When a patient rises from a chair in a walking exoskeleton, each shin presses forward into a bent metal shell with up to 500 N. The shell needs a lining.

- Inside, the shell is 116 mm wide. It has a flat front of 26 mm, two corners of 45 mm radius and straight flanks that end 53 mm behind the inner front face.
- It is 124 mm high, of 3 mm sheet, with its screw heads flush on the inside.
- The lining must leave about 100 mm of width for the leg.
- Skin or trousers must not touch the shell's edges at the top, bottom or rear.
- Many patients have little feeling in their legs, so pressure must be spread.
- 200 a year, the same for both legs.

A leg without feeling can't warn of a sore spot, so the lining covers the whole shell and has no seams or holes inside it.

I make it a padded piece 8 mm thick, cut and sewn. It follows the shell's inner face at 45 mm radius, which leaves 37 mm on the leg's side and 100 mm between the flanks.

Its edges run past the metal: 4 mm at the top, 6 at the bottom and 2 at each rear edge. The leg then meets padding first wherever it enters or leaves the shell. The pad is 134 mm high. Over that height and the 100 mm width, 500 N give a mean of 0.04 MPa.

The section is symmetrical from side to side, so one pattern does for both legs.

The part in build123d (millimetres):

```python
"""Shin pad."""

import math
from collections import namedtuple
from functools import cache
from build123d import *

def turn(angle, a, b, *radius):
    """A corner turned anticlockwise about the origin."""
    c, s = math.cos(math.radians(angle)), math.sin(math.radians(angle))
    return (a * c - b * s, a * s + b * c, *radius)


def symmetric(half):
    """An outline from its half at a > 0."""
    return half + [(-a, *rest) for a, *rest in reversed(half)]


CUFF_Y = 20.5
CUFF_T = 6
CUFF_Z = (-208, -136)
THIGH_STRAP_Z = (-198, -146)
THIGH_STRAP_DROP = 30
BINDING_HALF = 56
BINDING_T = 3
LADDER_HALF = 7
LADDER_T = 2
SPINE_X = (144, 192)
SPINE_Z = (968, 1495)
BACK_PLATE_T = 3
BELT_Y = 142
BELT_T = 2
WRAP_X, WRAP_T = SPINE_X[0] - BACK_PLATE_T, 5
TAPE, WEBBING_T, LACE_R = 4, 2, 2  # hook-and-loop tape, both halves; the webbing and its turn round a ladder-lock's bar
LOOP_Y = BELT_T + TAPE / 2
JOG_R, JOG_ANGLE = 12, 35  # the wrap's inner flap steps in behind the outer one
JOG = (WRAP_T + TAPE - 2 * JOG_R * (1 - math.cos(math.radians(JOG_ANGLE)))) / math.sin(math.radians(JOG_ANGLE))
JOG_LONG = 2 * JOG_R * math.sin(math.radians(JOG_ANGLE)) + JOG * math.cos(math.radians(JOG_ANGLE))


def laced(way):
    """Webbing's steps round the bar of a ladder-lock and back down onto itself; way 1 turns to the left."""
    out, home = (LACE_R + WEBBING_T, LACE_R)[::way]
    return [(out, 180 * way), WEBBING_T, (out, 50 * way), WEBBING_T, (home, -50 * way)]


def dropping(z):
    """An edge of the thigh strap, which falls toward the back of the thigh."""
    return [(-50, z), (50, z, 20), (122, z - THIGH_STRAP_DROP, 20), (250, z - THIGH_STRAP_DROP)]


Band = namedtuple("Band", "plane start heading steps thickness span trim", defaults=[None])
BANDS = {
    "Thigh cuff": Band(Plane.XY, (46, CUFF_Y + CUFF_T), 180, [68, (57, -90), 30], CUFF_T, (-205, -123), (Plane((0, 0, 0), (-1, 1, 0), (1, 1, 0)), [(-14.5, CUFF_Z[0], 6), (134.5, CUFF_Z[0], 6), (134.5, CUFF_Z[1], 6), (-14.5, CUFF_Z[1], 6)])),
    "Thigh strap": Band(Plane.XY, (94 + TAPE, CUFF_Y + 67), 90, [25, (58 + TAPE, 90), 63, (61, 90), 9, (6, 180), 9, (51, -90), 61, (52, -90), 50, (42, -90), 9, (3, -180), 25, (12, 40), 4.5, (41, 40)], 3, (-280, -100),
                        (Plane((0, 0, 0), (1, 1, 0), (1, -1, 0)), dropping(THIGH_STRAP_Z[0]) + dropping(THIGH_STRAP_Z[1])[::-1])),
    "Thigh tape": Band(Plane.XY, (91 + TAPE, CUFF_Y + 69), 90, [23, (55 + TAPE, 90), 4], TAPE, (-25, 25)),
    "Shin shell": Band(Plane.XY, (-14, 61), 180, [8, (48, 90), 26, (48, 90), 8], 3, (-180, -56)),
    "Shin pad": Band(Plane.XY, (-12, 58), 180, [10, (45, 90), 26, (45, 90), 10], 8, (-186, -52)),
    "Calf strap": Band(Plane.XY, (-22 - (48 + TAPE) * math.sin(math.radians(60)), 37 + TAPE / 2), 60, [(48 + TAPE, -60), 26, (61 + TAPE / 2, -180), 26, (48, -60)], 3, (-27, 27)),
    "Calf tape": Band(Plane.XY, (-14, 61 + TAPE), 180, [8, (48 + TAPE, 58)], TAPE, (-19, 19)),
    "Shoe binding": Band(Plane.YZ, (15, 0), 0, [33, (8, 90), 42, (50, 90), 12, (50, 72)], BINDING_T, (-30, 30)),
    "Binding tab": Band(Plane.YZ, (-BINDING_HALF, 60), 270, [52, (8, 90), 33], BINDING_T, (-30, 30)),
    "Ladder strap": Band(Plane.YZ, (6, 100 + LADDER_T), 180, [12, (50 + LADDER_T, 55), 16.5, (22, 35), 36], LADDER_T, (-LADDER_HALF, LADDER_HALF)),
    "Torso wrap": Band(Plane.XY, (41, BELT_Y - WRAP_T - TAPE), 180, [56, (90 - WRAP_T - TAPE, 90), 98 - JOG_LONG, (JOG_R, -JOG_ANGLE), JOG, (JOG_R, JOG_ANGLE), 6, (90, 90), 76, (80, 90), 124, (80, 90), 76, (90, 90), 76], WRAP_T, (1065, 1400), (Plane.XZ, [(-120, 1000), (150, 1000), (150, 1390), (100, 1360, 60), (62, 1300, 60), (55, 1255, 15), (-120, 1255)])),
    "Wrap tape": Band(Plane.XY, (39, BELT_Y - WRAP_T), 180, [54, (90 - WRAP_T, 90), 74], TAPE, (1080, 1240)),
    "Torso belt": Band(Plane.XY, (-105, 52), 90, [(90, -90), 45, (LOOP_Y, 180), 45, (90 + 2 * LOOP_Y, 55)], BELT_T, (-21, 21)),
    "Belt tape": Band(Plane.XY, (10, BELT_Y + BELT_T + TAPE), 180, [25, (90 + BELT_T + TAPE, 48)], TAPE, (-19, 19)),
    "Seat pad": Band(Plane.XY, (SPINE_X[0] - BACK_PLATE_T - 35, -75 - 70 * math.sin(math.radians(60))), 30, [(70, 60), 150, (70, 60)], 10, (922, 998), (Plane.YZ, symmetric([(134, 926, 25), (134, 1010)]))),
    "Shoulder strap": Band(Plane.XZ, (WRAP_X, 1420), 90, [76, (40, 62), 124.5, (75, 98), 60, (150, 28), 98], 5, (-27, 27)),
    "Chest strap": Band(Plane.XZ, (-106.6, 1197), 90, [96, (50, 8), 86, *laced(1), 78, (45.5, -8), 50], WEBBING_T, (-12.5, 12.5)),
    "Lifter strap": Band(Plane.XZ, (149, 1521), 90, [18, (4, 90), 38, (20, -28), 50, *laced(-1), 29, (20, 28), 60], WEBBING_T, (-12.5, 12.5)),
    "Strap yoke": Band(Plane.XZ, (170, SPINE_Z[1] + 3), 180, [19, (4, -90), 50], 3, (-90, 90), (Plane.YZ, symmetric([(27, 1480), (27, 1512, 4), (71, 1521, 6), (71, 1549, 6)]))),
}


def shape(corners):
    """A sketch through the corners, rounded where they name a radius."""
    runs = []
    for before, here, after in zip(corners[-1:] + corners[:-1], corners, corners[1:] + corners[:1]):
        p = Vector(*here[:2])
        if len(here) == 2:
            runs.append([p])
            continue
        a, b = (Vector(*before[:2]) - p).normalized(), (Vector(*after[:2]) - p).normalized()
        half = math.acos(a.dot(b)) / 2
        reach = here[2] / math.tan(half)
        runs.append([p + a * reach, p + (a + b).normalized() * here[2] * (1 / math.sin(half) - 1), p + b * reach])
    with BuildSketch() as sketch:
        with BuildLine():
            for run, following in zip(runs, runs[1:] + runs[:1]):
                if len(run) == 3:
                    ThreePointArc(*run)
                if (following[0] - run[-1]).length > 1e-6:
                    Line(run[-1], following[0])
        make_face()
    return sketch.sketch


def band_path(band):
    """The edges of a band's path, in its plane's coordinates."""
    at, heading, edges = Vector(*band.start), band.heading, []
    for step in band.steps:
        if isinstance(step, tuple):
            radius, angle = step
            spoke = Vector(*turn(heading, 0, -math.copysign(radius, angle)))
            middle, end = (at - spoke + spoke.rotate(Axis.Z, a) for a in (angle / 2, angle))
            edges.append(Edge.make_three_point_arc(at, middle, end))
            heading += angle
        else:
            end = at + Vector(*turn(heading, step, 0))
            edges.append(Edge.make_line(at, end))
        at = end
    return edges


def bent(name):
    """Sheet of one thickness along the path of that name."""
    band = BANDS[name]
    low, high = band.span
    faces = [band.plane.offset(low) * Face.extrude(edge, (0, 0, high - low)) for edge in band_path(band)]
    if band.trim:
        view, corners = band.trim
        keep = Solid.extrude((view.offset(-500) * shape(corners)).face(), view.z_dir * 1000)
        faces = [kept for face in faces for kept in (face & keep).faces()]
    add(Solid.thicken(Shell(faces), band.thickness))


def strap(name):
    with BuildPart() as band:
        bent(name)
    return band.part


@cache
def make_shin_pad():
    return strap("Shin pad")


result = make_shin_pad()
```
